Along each long side of a driverless carrier, the removable load deck needs a ledge inside the wall that carries a foam seal and three threaded bosses. From the vehicle's middle, the wall's inner face is 237 mm out as far as 284 mm fore and aft, then turns in by 22°, and the ledge ends at ±360 mm; the bosses, 14 mm in shank under a 17 mm collar, stand 216 mm out at -243, 0 and 243 mm. Two 2.3 mm cross walls with inner faces at ±211 mm support it, each with a tongue 7 mm wide and 3 mm high starting 219 mm out; one side may carry 1,100 N of deck load, and 300 ledges are needed a year.

The ledge is a flat strip, so it is laser-cut from 4.76 mm S235 and welded to the wall. A band 18 mm wide gives the foam its seat and follows the wall round both knees.

The band's inner edge lies 219 mm out, but the boss holes reach in to 209 mm and would break through it. So each boss gets a round lobe of 13 mm radius, which leaves 5.8 mm of steel round its 14.3 mm hole. The 0.3 mm of play lets the boss settle before it is welded.

Two notches, 5 mm wide, drop over the cross walls' tongues and place the strip lengthwise. The tongues are 3 mm high and stay below the seal's face. The strip is the same from either end, so one cut part serves both sides.

The part in CadQuery (millimetres):

```python
"""Side rim. Carries the gasket and three lid bosses."""

import math
import cadquery as cq

WALL = 3.04
DECK_T = 4.76
PLATE = 6.35
HALF_W = 240
KNEE_X, TAPER = 285, 22  # where the sides turn in, and by what angle
KNEE_R = 28
FOLD_X = 360
SIDE_SCREW_X, SIDE_SCREW_Y = (-243, 0, 243), 216
RIM_W, RIM_LOBE_R = 18, 13
RIM_Y = HALF_W - WALL - RIM_W
LID_BOSS_D = 14
WELD_PLAY = 0.3  # round a boss that is welded into a laser-cut hole
BULKHEAD_X = 211
TAB_PLAY = 0.3
HORN_W = 7
RIM_NOTCH = 5
cos, tan = (lambda a, f=f: f(math.radians(a)) for f in (math.cos, math.tan))


def half_width(x, inset=0):
    """Half width of the tub at x, where its sides turn in."""
    return HALF_W - (x - KNEE_X) * tan(TAPER) - inset / cos(TAPER)


def knee_x(inset=0):
    """Where the sides turn in, at an inset from the tub's outside."""
    return KNEE_X - inset * tan(TAPER / 2)


def side_rim(thickness):
    """A band inside the left wall, with a lobe at each lid screw."""
    outer, inner = WALL, WALL + RIM_W
    lobe_dx = math.sqrt(RIM_LOBE_R**2 - (RIM_Y - SIDE_SCREW_Y) ** 2)

    plan = (
        cq.Workplane("XY")
        .moveTo(-FOLD_X, -half_width(FOLD_X, outer))
        .lineTo(-knee_x(outer), outer - HALF_W)
        .lineTo(knee_x(outer), outer - HALF_W)
        .lineTo(FOLD_X, -half_width(FOLD_X, outer))
        .lineTo(FOLD_X, -half_width(FOLD_X, inner))
        .lineTo(knee_x(inner), -RIM_Y)
    )
    for x in reversed(SIDE_SCREW_X):
        plan = plan.lineTo(x + lobe_dx, -RIM_Y).threePointArc(
            (x, RIM_LOBE_R - SIDE_SCREW_Y), (x - lobe_dx, -RIM_Y)
        )
    strip = (
        plan.lineTo(-knee_x(inner), -RIM_Y)
        .lineTo(-FOLD_X, -half_width(FOLD_X, inner))
        .close()
        .extrude(thickness)
    )

    for inset in (outer, inner):
        strip = (
            strip.edges("|Z")
            .filter(lambda e: abs(abs(e.Center().x) - knee_x(inset)) < 0.01)
            .fillet(KNEE_R - inset)
        )
    return strip.edges("|Z").filter(lambda e: abs(e.Center().x) < KNEE_X - RIM_W).fillet(PLATE)


SIDES = (-1, 1)

boss_holes = (
    cq.Workplane("XY")
    .pushPoints([(x, -SIDE_SCREW_Y) for x in SIDE_SCREW_X])
    .circle((LID_BOSS_D + WELD_PLAY) / 2)
    .extrude(DECK_T)
)
notches = (
    cq.Workplane("XY")
    .pushPoints([(s * (BULKHEAD_X + (RIM_NOTCH - TAB_PLAY) / 2), -RIM_Y) for s in SIDES])
    .rect(RIM_NOTCH, 2 * HORN_W + TAB_PLAY)
    .extrude(DECK_T)
)

result = side_rim(DECK_T).cut(boss_holes).cut(notches)
```
